Two equal gears, one on each side of a pinion, drive the two shafts of a walking toy at a third of the pinion's speed.

- Pinion: PA6, 12 teeth, module 1, 20 degrees, profile shift +0.3, 24 mm from the gear's axis.
- Shaft: 7.5 mm round with two flats 3.6 mm apart. The gear goes on by thumb pressure up to a collar 10 mm across, and must then stay put and run true.
- The motor's case stands 6.7 mm from the collar's face, beside the teeth.
- The shafts can shift about 0.3 mm in their holes; the teeth must still turn freely.
- Both shafts must be assembled with their flats parallel, square to the line through the axes, and a pupil should see when they are.
- 0.11 N m at stall, 67 rpm, no grease.
- 8,000 a year.

At 8,000 a year moulding pays, and acetal runs dry against the PA6 pinion. A third of the speed means 36 teeth. Their profile shift is -0.3, the opposite of the pinion's, which keeps the centres at 24 mm. With 0.35 mm of backlash and a dedendum of 1.45 mm, the teeth stay free when the shafts shift.

The gear is 5 mm wide and leaves 1.7 mm to the motor's case. A recess 2 mm deep in the collar side leaves a 3 mm web, an 11 mm hub and 2 mm of rim under the teeth, so the walls cool evenly.

The bore is 0.1 mm over the shaft and slides. Only at the end that goes on last do four ribs, 3.4 mm apart, and two narrow lands grip, over 0.6 mm with 1 mm ramps. The lands centre the gear. Two raised ribs on the web, square to the flats, are the timing marks: one on each gear must point at the pinion.

The part in CadQuery (millimetres):

```python
"""Gear. z runs from the face beside the motor's case, at 0, to the face that meets the collar, at 5."""

import math
import cadquery as cq

TIGHT = 0.2  # the ribs on opposite flats of the bore stand this much too close for the shaft, and crush
BORE_PLAY = 0.1  # a gear's bore slides on its shaft, and only its short ribs and lands grip, so that two thumbs push it home
ROUND_TIGHT, LAND_ARC = 0.04, 10  # a narrow land on each round side of a gear's bore centres it
RIB_R = 0.3
RIB_LENGTH, RIB_RAMP = 0.6, 1
MODULE = 1
PRESSURE_ANGLE = 20
GEAR_TEETH = 36
SHIFT = 0.3  # profile shift, plus on the pinion and minus on the gears
BACKLASH, DEDENDUM = 0.35, 1.45  # the teeth run free though the shafts shift a third of a millimetre in their holes
GEAR_WIDTH = 5
GEAR_WEB, GEAR_HUB_D, GEAR_RIM_D = 3, 11, 28.5  # recess in the gear's collar side, for an even wall
GEAR_DRAFT, GEAR_FILLET = 3, 1.2
MARK_WIDTH, MARK_LENGTH, MARK_HEIGHT, MARK_R = 1.5, 5, 0.6, 10  # two timing ribs in that recess: with the flats square to the line through the axes, one on each gear points at the pinion
LEAD_IN, BORE_LEAD = 0.4, 0.6
SHAFT_D, SHAFT_FLATS = 7.5, 3.6  # the shaft's diameter, and the distance across its flats


def two_flats(diameter, flats):
    """A round section with two flats, which lie along x."""
    r, y = diameter / 2, flats / 2
    x = math.sqrt(r**2 - y**2)
    return (
        cq.Sketch()
        .segment((-x, -y), (x, -y))
        .arc((x, -y), (r, 0), (x, y))
        .segment((x, y), (-x, y))
        .arc((-x, y), (-r, 0), (-x, -y))
        .assemble()
    )


def ribbed_bore(diameter, flats, length):
    """A gear's bore, with a lead-in at its upper end; at its lower end, two ramped ribs on each flat and a ramped land on each round side."""
    bore = cq.Workplane("XY").placeSketch(two_flats(diameter + BORE_PLAY, flats + BORE_PLAY)).extrude(length)

    rib = (
        cq.Workplane("XZ")
        .polyline([(0, 0), (RIB_R, 0), (RIB_R, RIB_LENGTH), (0, RIB_LENGTH + RIB_RAMP)])
        .close()
        .revolve(360, (0, 0, 0), (0, 1, 0))
    )
    x, y = diameter / 4, (flats - TIGHT) / 2 + RIB_R
    for place in ((-x, -y, 0), (x, -y, 0), (-x, y, 0), (x, y, 0)):
        bore = bore.cut(rib.translate(place))

    land = (diameter - ROUND_TIGHT) / 2
    land_cut = (
        cq.Workplane("XZ")
        .polyline([(land, 0), (land + RIB_R, 0), (land + RIB_R, RIB_LENGTH + RIB_RAMP), (land, RIB_LENGTH)])
        .close()
        .revolve(LAND_ARC, (0, 0, 0), (0, 1, 0))
    )
    for side in (0, 180):
        bore = bore.cut(land_cut.rotate((0, 0, 0), (0, 0, 1), side - LAND_ARC / 2))

    lead = (
        cq.Workplane("XY")
        .placeSketch(
            two_flats(diameter - LEAD_IN, flats - LEAD_IN).moved(cq.Location(cq.Vector(0, 0, length - BORE_LEAD))),
            two_flats(diameter + 2 * LEAD_IN, flats + 2 * LEAD_IN).moved(cq.Location(cq.Vector(0, 0, length))),
        )
        .loft()
    )
    return bore.union(lead)


def involute(module, teeth, shift, backlash, phase, dedendum):
    """The outline of a spur gear with round roots and one tooth at the angle phase."""
    alpha = math.radians(PRESSURE_ANGLE)
    pitch = module * teeth / 2
    base, root, tip = pitch * math.cos(alpha), pitch + module * (shift - dedendum), pitch + module * (shift + 1)
    thickness = module * (math.pi / 2 + 2 * shift * math.tan(alpha)) - backlash / 2

    def half_angle(radius):
        roll = math.acos(min(base / radius, 1))
        return thickness / (2 * pitch) + math.tan(alpha) - alpha - math.tan(roll) + roll

    def at(radius, angle):
        return radius * math.cos(angle), radius * math.sin(angle)

    while 2 * tip * half_angle(tip) < 0.25 * module:
        tip -= 0.02 * module
    foot, step = root + 0.35 * module, 2 * math.pi / teeth
    start = max(base, foot)
    if start - foot < 0.1 * module:
        foot = start
    radii = [start + (tip - start) * (k / 4) ** 1.5 for k in range(5)]

    wheel = cq.Workplane("XY").moveTo(*at(foot, math.radians(phase) - half_angle(start)))
    for middle in (math.radians(phase) + k * step for k in range(teeth)):
        if foot < start:
            wheel = wheel.lineTo(*at(start, middle - half_angle(start)))
        wheel = (
            wheel.spline([at(r, middle - half_angle(r)) for r in radii[1:]], includeCurrent=True)
            .threePointArc(at(tip, middle), at(tip, middle + half_angle(tip)))
            .spline([at(r, middle + half_angle(r)) for r in reversed(radii[:-1])], includeCurrent=True)
        )
        if foot < start:
            wheel = wheel.lineTo(*at(foot, middle + half_angle(start)))
        wheel = wheel.threePointArc(at(root, middle + step / 2), at(foot, middle + step - half_angle(start)))
    return wheel.close()


gear = involute(MODULE, GEAR_TEETH, -SHIFT, BACKLASH, phase=180 / GEAR_TEETH, dedendum=DEDENDUM).extrude(GEAR_WIDTH)

lean = (GEAR_WIDTH - GEAR_WEB) * math.tan(math.radians(GEAR_DRAFT))
recess = (
    cq.Workplane("XZ")
    .polyline([
        (GEAR_HUB_D / 2, GEAR_WIDTH),
        (GEAR_HUB_D / 2 + lean, GEAR_WEB),
        (GEAR_RIM_D / 2 - lean, GEAR_WEB),
        (GEAR_RIM_D / 2, GEAR_WIDTH),
    ])
    .close()
    .revolve(360, (0, 0, 0), (0, 1, 0))
    .edges("<Z")
    .fillet(GEAR_FILLET)
)
marks = (
    cq.Workplane("XY", origin=(0, 0, GEAR_WEB))
    .pushPoints([(0, -MARK_R), (0, MARK_R)])
    .slot2D(MARK_LENGTH, MARK_WIDTH, 90)
    .extrude(MARK_HEIGHT)
)

result = gear.cut(recess).union(marks).cut(ribbed_bore(SHAFT_D, SHAFT_FLATS, GEAR_WIDTH))
```
